A small transformer stands on a circuit board with bare wire ends at two opposite sides. It needs a seat that sets its height and screens those ends from neighbouring parts.

Measured from the transformer's centre line and the board's top face:
- Four 0.8 mm pins at X ±8.35, Y ±5.7 mm. They reach 6.9 mm below the transformer's feet and must end 1.6 mm under the 1.6 mm board.
- The transformer measures 19.5 mm in X and 20.3 mm in Y.
- The wire ends leave the winding 6.05 mm above the feet, at Y ±3.8 mm on both X sides, and run down to the pins. There they are wrapped up to 1.8 mm above the feet.
- 30 × 30 mm of board is free.
- Flame class UL 94 V-0, air up to 50 °C, brief heat from soldering the pins.
- The yearly quantity is 2,000.

The pins fix the seat. For them to end 3.2 mm below the board's top face, the feet must rest 6.9 − 3.2 = 3.7 mm above it. A solid block of that height would be thick to mould, so the floor is 1.4 mm thick and hollow below, standing on its rim.

The tray is 25.5 mm square and about 22.3 mm inside at the floor, which leaves 1 mm beside the core. A rim 6 mm above the board stands higher than the wraps on the pins, which end at 5.5 mm. Along each row of pins a guard wall rises to 14 mm. The wires leave the winding at 9.75 mm, so the wall covers their whole way down. Each guard is 18 mm long and spans both wires.

Flame-retardant, glass-filled PBT, injection moulded, meets V-0 and stands brief soldering heat. The pin holes are 1.1 mm, so the pins drop through. Walls have 1° of draft, and the floor's edges are rounded at 0.4 mm.

CAD program (build123d, mm):

```python
"""Cradle. Tray under the small transformer, with a guard wall along each row of pins."""

from collections import namedtuple
from build123d import *

DRAFT = 0.5
Former = namedtuple("Former", "length half thick window leg yoke depth crown span radii wires")
SMALL = Former(20, 6, 5.4, 14.6, 4.8, 2.4, 19.5, 16, 11.4, (4.8, 5.8, 6.9, 7), (0.3, 0.35))
PIN_EDGE = 1.4
CRADLE, CRADLE_RIM, CRADLE_FLOOR, CRADLE_WALL, GUARD_H, GUARD_L = 25.5, 6, 3.7, 1.4, 14, 18


def coil_pins(size):
    return [(x * size.span / 2, y * (size.depth / 2 - PIN_EDGE)) for y in (-1, 1) for x in (-1, 1)]


Land = namedtuple("Land", "pins drill")
SMALL_LAND = Land(coil_pins(SMALL), 1.1)

web = CRADLE_FLOOR - CRADLE_WALL
with BuildPart() as cradle:
    with BuildSketch():
        Rectangle(CRADLE, CRADLE)
    extrude(amount=GUARD_H, taper=2 * DRAFT)
    for level, amount in ((GUARD_H, CRADLE_FLOOR - GUARD_H), (0, web)):
        with BuildSketch(Plane.XY.offset(level)):
            Rectangle(CRADLE - 2 * CRADLE_WALL, CRADLE - 2 * CRADLE_WALL)
        extrude(amount=amount, taper=2 * DRAFT, mode=Mode.SUBTRACT)
    fillet(cradle.edges().filter_by(Plane.XY).filter_by_position(Axis.Z, web - 0.1, CRADLE_FLOOR + 0.1), 0.4)
    with BuildSketch(Plane.XY.offset(GUARD_H)):
        Rectangle(CRADLE - 2 * CRADLE_WALL, 2 * CRADLE)
        with Locations((0, -GUARD_L)):
            Rectangle(2 * CRADLE, CRADLE)
    extrude(amount=CRADLE_RIM - GUARD_H, taper=2 * DRAFT, mode=Mode.SUBTRACT)
    with Locations([(y, x) for x, y in coil_pins(SMALL)]):
        Hole(SMALL_LAND.drill / 2)

result = cradle.part
```
